Four servo plugs go onto a small decoder board inside a drone's cargo release. A technician must not be able to fit one reversed or a pin to the side. Design the piece that prevents it.

Datum: centre of the board's top face. The four pin headers stand at x −7.62, −2.54, 2.54 and 7.62, y −9.4. Each has three pins in y at 2.54 pitch, a body 2.54 high, and pins reaching 8.54 above the board. A plug is 2.6 × 7.8 mm and 14 long, with 0.8 mm bevels on its two +x edges, and seats on the header's body. Board screws of 2 mm at (±13.4, −12.15) may be shared. Another socket begins at y −1.4. Plugs are pushed and pulled by hand. The vehicle may reach 60 °C. Build rate: 150 a year.

The plugs already carry a key in their bevelled edges, so the guide only has to match it. It is a block with four windows, each 3.0 × 8.2 mm, which leaves 0.2 mm round the plug. Two corners of each window are bevelled by 1 mm. A reversed plug brings its square corners there and doesn't enter.

The block is 10 mm high, taller than the pins at 8.54 mm, so a plug is lined up before it touches one. The windows have a 0.4 mm lead-in. At the foot they lose their bevels for 2.84 mm, to clear the headers' square bodies.

Two ears, 1.6 mm thick, go under the board's own screws, so no extra fasteners are needed.

It is printed in PETG on its foot. The windows then stand upright and need no support.

CAD program (build123d, mm):

```python
"""Plug guide."""

from build123d import *

PLAY = 0.3  # room above the headers' bodies
LEAD_IN = 0.4
UP = (Align.CENTER, Align.CENTER, Align.MIN)
SMALL_CLEAR = 2.2
BODY_R = 1
POST_D = 5.2
BOARD_HOLES = [(sx * 13.4, sy * 12.15) for sy in (-1, 1) for sx in (-1, 1)]
PITCH = 2.54
HEADER_STEP, HEADER_Y = 2 * PITCH, -9.4
HEADERS = [((k - 1.5) * HEADER_STEP, HEADER_Y) for k in range(4)]  # front, left, rear and right servo
PLUG_W = 7.8
PLUG_T = 2.6
GUIDE_H, GUIDE_WALL, GUIDE_EAR_T, PLUG_PLAY, GUIDE_KEY = 10, 1.4, 1.6, 0.2, 1  # taller than the pins, with a JR plug's bevels

window_t, window_w = PLUG_T + 2 * PLUG_PLAY, PLUG_W + 2 * PLUG_PLAY
ears = BOARD_HOLES[:2]
with BuildPart() as guide:
    with BuildSketch():
        with Locations((0, HEADER_Y)):
            RectangleRounded(HEADERS[-1][0] - HEADERS[0][0] + window_t + 2 * GUIDE_WALL, window_w + 2 * GUIDE_WALL, BODY_R)
    extrude(amount=GUIDE_H)
    with BuildSketch():
        SlotCenterPoint((0, ears[1][1]), ears[1], POST_D)
        with Locations(*ears):
            Circle(SMALL_CLEAR / 2, mode=Mode.SUBTRACT)
    extrude(amount=GUIDE_EAR_T)
    with BuildSketch(mode=Mode.PRIVATE) as window:
        Rectangle(window_t, window_w)
        chamfer(window.vertices().group_by(Axis.X)[-1], GUIDE_KEY)
    for place in HEADERS:
        extrude(Pos(place) * window.sketch, amount=GUIDE_H, mode=Mode.SUBTRACT)
    chamfer([edge for mouth in guide.faces().sort_by(Axis.Z)[-1].inner_wires() for edge in mouth.edges()], LEAD_IN)
    with Locations(*HEADERS):  # room for the headers' bodies
        Box(window_t, window_w, PITCH + PLAY, align=UP, mode=Mode.SUBTRACT)

result = guide.part
```
